Three of these cut the grass on a small robotic mower. Each hangs under a 150 mm disc on a 6 mm shoulder, 66 mm from the disc's axis, and must swing freely there. The shoulder leaves 1.5 mm between disc and screw head; the head is 9.5 mm across.

The disc turns at 3,500 rpm and the cut should be 180 mm wide. A fixed wall stands at a radius of 93.4 mm, so nothing may reach that far. Power is scarce: the edge has to slice thin grass, not beat it. When it meets a stone or a root, the blade should swing away and do little harm.

It works wet, in acidic grass juice. Owners replace it themselves and would like two lives from each. Ninety thousand a year go into new machines, and spares come on top.

A keen edge in wet grass needs a stainless steel that hardens, so I take 420. The blade is stamped from 0.6 mm strip, hardened, and ground on both long edges at 20 degrees.

It measures 35 x 18 mm. The tip lies 23.5 mm from the pivot, which puts its outer corners on the 180 mm circle and leaves 3.4 mm to the wall while the blade points straight out. When it swings, one corner comes into line with the disc's axis and the pivot. With the play in the hole it then reaches 66 + 25.05 + 0.15 = 91.2 mm, which still clears the wall by 2.2 mm. The 6.3 mm hole swings freely on the 6 mm shoulder, and the thin strip leaves 0.9 mm of play under the disc.

The outline is symmetrical about its long axis. Turned over, the blade leads with its second edge and has a second life.

At about 2.5 g it does little harm in a collision. At full speed it pulls on its shoulder with 0.0025 kg x 0.072 m x (367 rad/s)² = 24 N. Beside the hole, grinding leaves 6 mm² of steel, so that is 24 / 6 = 4 MPa.

CAD program (CadQuery, mm):

```python
"""Blade."""

import math
import cadquery as cq

CUT_CIRCLE = 180
BLADE, BLADE_HOLE, BLADE_PIVOT_R = (35, 18, 0.6), 6.3, 66
BLADE_BEVEL = 20


def slope(degrees):
    return math.tan(math.radians(degrees))


def both(half):
    """The whole outline, counter-clockwise, from its left half."""
    return [(x, -y) for x, y in half] + list(half)[::-1]


def blade_outline():
    """Its origin is the pivot; its outer corners lie on the cutting circle."""
    length, width, _ = BLADE
    tip = round(math.sqrt((CUT_CIRCLE / 2) ** 2 - (width / 2) ** 2) - BLADE_PIVOT_R, 1)
    return both([(tip - length, width / 2 - 4), (tip - length + 4, width / 2), (tip, width / 2)])


_, width, thick = BLADE
blade = (
    cq.Workplane("XY")
    .polyline(blade_outline())
    .close()
    .extrude(thick)
    .edges("|Z")
    .fillet(0.4)
    .faces(">Z")
    .workplane(origin=(0, 0, 0))
    .hole(BLADE_HOLE)
)
for side in (1, -1):  # both long edges are ground
    bevel = (
        cq.Workplane("YZ")
        .polyline([
            (side * width / 2, 0),
            (side * width / 2, thick),
            (side * (width / 2 - thick / slope(BLADE_BEVEL)), thick),
        ])
        .close()
        .extrude(40, both=True)
    )
    blade = blade.cut(bevel)

result = blade
```
